Please close the gap in front of a ball bearing that lets a patient's forearm support roll. A fixed ring surrounds a turning collar on the same axis. Take the fixed ring's front face as datum. Its opening is 112 mm in diameter, with a recess 120 mm in diameter and 0.5 mm deep in the front face. The collar is 105 mm in diameter and smooth; it reaches from 0.5 mm ahead of the datum to 3 mm behind it.

The collar turns by hand, 70° each way, a few times a day. Household dust and lint must stay out, and the bearing's grease must do no harm. Drag should stay below 1 N m. Nothing may stand ahead of the front face, because a bracket sweeps past 0.5 mm away. We need 20 a year.

The motion is slow and only dust has to be stopped, so a flat rubber washer with a wiping edge is enough. A sprung shaft seal would need far more depth than 0.5 mm.

I cut it from 0.5 mm NBR sheet, which tolerates grease and fills the recess flush. Laser cutting needs no tool for 20 pieces. The outside is 119.6 mm, so it drops into the 120 mm recess with 0.2 mm all round. Glue holds it on the ledge between 112 and 120 mm.

The hole is 104.4 mm, which gives 0.3 mm of grip a side. Laser-cut rubber varies by about 0.2 mm either way at this diameter, so with a hole only 0.1 mm less than the collar the lip could stand 0.05 mm clear all round and let dust in. At its widest, 104.6 mm, my hole still grips by 0.2 mm a side.

About 3.8 mm of free rubber spans the 3.5 mm gap and bends to follow the collar. Pushed on from the front, the lip turns forward, catches on the collar's front edge and stands about 1 mm ahead of the front face, where it would rub on the bracket. So while the glue is wet, and before the bracket is fitted, the lip is tucked back toward the bearing with a blunt blade; there it bends by about 1.4 mm and has 2.5 mm of room. Then the washer is shifted until the lip touches the collar all round: glued 0.2 mm off centre, the widest hole would have no grip left on one side. I expect a drag of about 0.5 N m; that is still to be measured.

The model, in FreeCAD:

```python
"""Dust seal."""

import FreeCAD as App
import Part
from FreeCAD import Vector

SEAL_D, SEAL_T, SEAL_GRIP = 120, 0.5, 0.6  # the grip is on the diameter: laser-cut rubber varies by 0.2 either way
INNER_RETAINER_D = 105

seal = Part.makeCylinder((SEAL_D - 0.4) / 2, SEAL_T)
seal = seal.cut(Part.makeCylinder((INNER_RETAINER_D - SEAL_GRIP) / 2, SEAL_T))  # its lip, tucked back toward the bearing, is to wipe the collar with about 0.5 N m

result = seal
Part.show(result)
```
